We need the body of a 125 A tap-off box that hangs under busbar trunking: 4,000 a year, IP54, at most 2 kg. Positions are x/y in mm from the middle of the front edge, seen from the trunking; z is depth below the back's outer face.

Back: switch block 106x110 at -13/111, screws at ±39/47 and ±39/173; earth contact 12x20 at 52/80, M5 at 64.5/125 and 64.5/147; 6 mm hook rods at ±89.5/105, each bearing pushing outward with 250 N; rail, M5, at ±62.5/270; earth terminal 16x38, M5, at -85/270, must not turn; neutral holder, M4, at 85/242 and 85/298.

Front, x/z: guide plate ±92/7.5, 0/57.5; cover, M5, ±45/13.5, 0/42; lid bracket ±30/73.5. Rear, y 404: hinge ±40/71.5, ±87/71.5; M50 gland 0/37.5. Left side: M5 earth strap, y 345, z 66.5. Optional entries: M25, M32. The lid's foam, 202x408 and 7 wide, meets the rim at z 94.2.

A moulding tool for a shell of 404 x 198 mm is hard to pay for at 4,000 a year, so this is sheet: punched, folded into a tray and welded at the corners. Mass sets the gauge. About 0.178 m² x 1.2 mm x 7.85 gives 1.7 kg; 2 mm would give 2.8 kg.

Galvanised steel needs no paint beyond a touch of zinc at the welds, so the earth parts bolt straight onto conducting metal.

The switch opening is 106.5 x 110.5 mm, 0.25 mm clear all round. The hook rods pass 9.5 mm from the sides, where the folds stiffen the back against their push. The gland hole is 50.4 mm.

Knockouts of 25.4 mm in the end and 32.4 mm in the sides are sheared 0.7 mm inward, which leaves 0.5 mm of metal to break. Two half-sheared pegs stand 0.3 mm beside the earth terminal and stop it turning. Rim and upright corners are broken 0.3 mm for the installer's hands.

CAD program (build123d, mm):

```python
"""Case, lying with its back up. Heights count up from the lid's outer face, and the back's outer face is at DEPTH: the brief's z is DEPTH less the height."""

from build123d import *

SHEET = 1.2
RELIEF = 3
SEAM = 0.2
EDGE_BREAK = 0.3  # the rims and corners of case and lid are brushed
CASE_W, DEPTH = 198, 99.5
CASE_L, LID_FOAM = 404, 6  # length; the lid gasket, which the rim squeezes by 32%
RIM_Z = SHEET + 0.68 * LID_FOAM
RIVET_HOLE = 4.1
CLINCH_M5 = 6.4
GUIDE_RIVETS, BRACKET_RIVETS = [(-92, 92), (0, 42), (92, 92)], [(-30, 26), (30, 26)]
HINGE_RIVETS = [(x, 28) for x in (-87, -40, 40, 87)]
ENTRY_Z = 62
GLAND = 50
KNOCKOUT_X, KNOCKOUT_Y, KNOCKOUT_DS, KNOCKOUT_RISE = 62, 365, (25.4, 32.4), 0.7  # M25 in the end, M32 in the sides
STRAP_CASE = (345, 33)
BOSS_X = 45
BOSS_Z = 86
LOW_BOSS_Z = 57.5
COVER_SCREWS = [(-BOSS_X, BOSS_Z), (0, LOW_BOSS_Z), (BOSS_X, BOSS_Z)]
PITCH = 26
EARTH_X = 2 * PITCH
EARTH_Y = 80
CLIP_W = 18
EARTH_STUDS = [(64.5, 125), (64.5, 147)]
JAW_SLOT = 12
BASE_SCREWS = [(x, y) for x in (-39, 39) for y in (47, 173)]
TUB_X = -PITCH / 2
TUB_W = 4 * PITCH + 2
TUB_Y = 111
TUB_L = 110
HOOK_X = 89.5
HOOK_Y = 105
ROD_HOLE = 6.2
RAIL_PITCH = 25
RAIL_Y = 270
RAIL_STUD_X = 2.5 * RAIL_PITCH
TERMINAL = (38, 16, 22)
TERMINAL_X = 85  # neutral and earth flank the rail, which leaves the whole end free for the cable
HOLDER_EAR = 28
PEG_Y = 16.5
PEG_D = 4.5
UP = (Align.CENTER, Align.CENTER, Align.MIN)
CUT = Mode.SUBTRACT


def level(z):
    return Plane.XY.offset(z)


def across(y):
    """Upright plane at y, with x and z as its axes; its normal points to the front."""
    return Plane.XZ.offset(-y)


def pair(x, y=0):
    return Locations((-x, y), (x, y))


def edges_at(part, at, axis=Axis.Z):
    """The edges whose middles lie at one place along the axis."""
    return part.edges().filter_by_position(axis, at - 0.01, at + 0.01)


def bent(points, t, radius):
    """Section of a bent strip from its middle line and inside radius."""
    with BuildSketch() as section:
        with BuildLine():
            FilletPolyline(*points, radius=radius + t / 2)
        trace(line_width=t)
    return section.sketch


def tray(width, front, rear, height):
    """Folded tray, open to +z; its side walls lap the end walls."""
    # Corners that meet are welded shut, reliefs too, and the case's are touched up with zinc paint; both are left out
    length, t = rear - front, SHEET
    with BuildPart() as part:
        for plane, span, run in ((Plane.XZ, width, length), (Plane.YZ, length, width)):
            with BuildSketch(plane):
                wall = (span - t) / 2
                add(bent([(-wall, height), (-wall, t / 2), (wall, t / 2), (wall, height)], t, t))
            extrude(amount=run / 2 - RELIEF, both=True)
        with Locations((0, 0, RELIEF)):
            with GridLocations(width - t, 0, 2, 1):
                Box(t, length, height - RELIEF, align=UP)
            with GridLocations(0, length - t, 1, 2):
                Box(width - 2 * (t + SEAM), t, height - RELIEF, align=UP)
    return part.part.moved(Pos(0, (front + rear) / 2))


def handled_edges(part, rim):
    """The cut edges of a tray that a hand meets: its rim and its four upright corners."""
    upright = part.edges().filter_by(Axis.Z).group_by(Axis.X)
    return edges_at(part, rim) + upright[0] + upright[-1]


finished = True

with BuildPart() as case:
    add(tray(CASE_W, 0, CASE_L, DEPTH - RIM_Z).rotate(Axis.Y, 180).moved(Pos(0, 0, DEPTH)))
    if finished:
        chamfer(handled_edges(case, RIM_Z), EDGE_BREAK)
    with BuildSketch(across(0)):
        with Locations(*GUIDE_RIVETS, *BRACKET_RIVETS):
            Circle(RIVET_HOLE / 2)
        with Locations(*COVER_SCREWS):
            Circle(CLINCH_M5 / 2)
    with BuildSketch(across(CASE_L - SHEET)):
        with Locations(*HINGE_RIVETS):
            Circle(RIVET_HOLE / 2)
        with Locations((0, ENTRY_Z)):
            Circle(GLAND / 2 + 0.2)
    with BuildSketch(Plane.YZ.offset(SHEET - CASE_W / 2)), Locations(STRAP_CASE):
        Circle(2.5)
    with BuildSketch(level(DEPTH)):
        with Locations((TUB_X, TUB_Y)):
            Rectangle(TUB_W + 0.5, TUB_L + 0.5)
        with Locations((EARTH_X, EARTH_Y)):
            Rectangle(JAW_SLOT + 2, CLIP_W + 8)
        for d, places in ((RIVET_HOLE, BASE_SCREWS), (5, [*EARTH_STUDS, (-TERMINAL_X, RAIL_Y)]),
                          (4, [(TERMINAL_X, RAIL_Y + s * HOLDER_EAR) for s in (-1, 1)])):
            with Locations(*places):
                Circle(d / 2)
        with pair(HOOK_X, HOOK_Y):
            Circle(ROD_HOLE / 2)
        with pair(RAIL_STUD_X, RAIL_Y):
            Circle(2.5)
    extrude(amount=-SHEET, mode=CUT)
    for s in (-1, 1):  # knockouts, and half-sheared pegs that keep the earth terminal from turning
        end = Plane((s * KNOCKOUT_X, CASE_L, ENTRY_Z), z_dir=(0, -1, 0))
        side = Plane((s * CASE_W / 2, KNOCKOUT_Y, ENTRY_Z), z_dir=(-s, 0, 0))
        back = Plane(((TERMINAL[1] + PEG_D) / 2 + 0.3 - TERMINAL_X, RAIL_Y + s * PEG_Y, DEPTH), z_dir=(0, 0, -1))
        for wall, d in zip((end, side, back), (*KNOCKOUT_DS, PEG_D)):
            with Locations(wall):
                Cylinder(d / 2, SHEET + KNOCKOUT_RISE, align=UP)
                Cylinder(d / 2, KNOCKOUT_RISE, align=UP, mode=CUT)

result = case.part
```
